Inside a robot's spring strut, a steel piston must not touch the honed steel bore it moves in, and this part keeps them apart. The bore is 150 mm and the piston's body 148 mm. Round the piston runs a groove with a 141 mm floor, 10 mm wide, between the full body on one side and a low lip of 142 mm on the other. The piston travels 272 mm each way, many times an hour, with the springs taking the axial load and only light side load left over. The strut works at 20 to 45 °C, and nobody opens it for regular greasing. The part should go on without tools or screws. One strut per robot makes 150 a year.

Dry sliding on steel with little side load suits acetal, and at this number turning from stock needs no mould. The ring is closed. To pass the 142 mm lip its 141 mm bore stretches by 1 / 141 = 0.7%, which acetal takes elastically, so it snaps in and needs no slit.

It is 149.5 mm outside, 0.25 mm a side inside the bore, while the steel piston has 1 mm a side. The ring therefore always touches first. The play also covers heat: from 20 to 45 °C acetal outgrows steel by about 149.5 × 25 × 98×10⁻⁶ = 0.37 mm, and there is 0.5 mm on the diameter.

The width is 9.7 mm, which leaves 0.3 mm in the groove. All edges are broken by 0.2 mm.

The model, in build123d:

```python
"""Guide ring."""

from typing import NamedTuple
from build123d import *

PX, NX, PY, NY, PZ, NZ = (Vector(v) for v in ((1, 0, 0), (-1, 0, 0), (0, 1, 0), (0, -1, 0), (0, 0, 1), (0, 0, -1)))


def facing_plane(at, out):
    return Plane(origin=at, z_dir=out, x_dir=PY if abs(out.X) > 0.99 else (PX - out * out.X).normalized())


def seated(at, out):
    return facing_plane(at, out).location


def half_section(corners):
    """(r, z) points of a turned outline from its corners (d, z) or (d, z, chamfer)."""
    flat, points = [Vector(c[0] / 2, c[1]) for c in corners], []
    for k, corner in enumerate(corners):
        near = (flat[k - 1], flat[(k + 1) % len(flat)])
        points += [flat[k] + (n - flat[k]).normalized() * corner[2] for n in near] if len(corner) > 2 else [flat[k]]
    return [(p.X, p.Y) for p in points]


def turned(corners, at=(0, 0, 0), out=PZ):
    outline = Wire.make_polygon([(r, 0, z) for r, z in half_section(corners)])
    return Solid.revolve(Face(outline), 360, Axis.Z).moved(seated(at, out))


def sleeve(bore, d, z0, z1, c=0.5):
    """Corners of a ring with broken edges."""
    return [(bore, z0, c) if bore else (0, z0), (d, z0, c), (d, z1, c), (bore, z1, c) if bore else (0, z1)]


def machine(*features):
    for feature in features:
        add(feature.tools(), mode=Mode.SUBTRACT)


def revolved(corners, *features):
    """A turned piece with its further features."""
    with BuildPart() as piece:
        with BuildSketch(Plane.XZ):
            Polygon(*half_section(corners), align=None)
        revolve(axis=Axis.Z)
        machine(*features)
    return piece.part


class Relief(NamedTuple):
    """A groove of d in a diameter outer: a thread's relief (DIN 76), or a ring's seat."""
    d: float
    outer: float
    z0: float
    z1: float

    def tools(self):
        return [turned([(self.d, self.z0), (self.outer + 1, self.z0), (self.outer + 1, self.z1), (self.d, self.z1)])]


CAN_BORE = 150
PISTON_BACK = -18
RING_SEAT = Relief(CAN_BORE - 9, CAN_BORE - 8, PISTON_BACK + 4, -4)  # the guide ring snaps over the lip behind it
GUIDE_RING = sleeve(RING_SEAT.d, CAN_BORE - 0.5, RING_SEAT.z0 + 0.15, RING_SEAT.z1 - 0.15, 0.2)

result = revolved(GUIDE_RING)
```
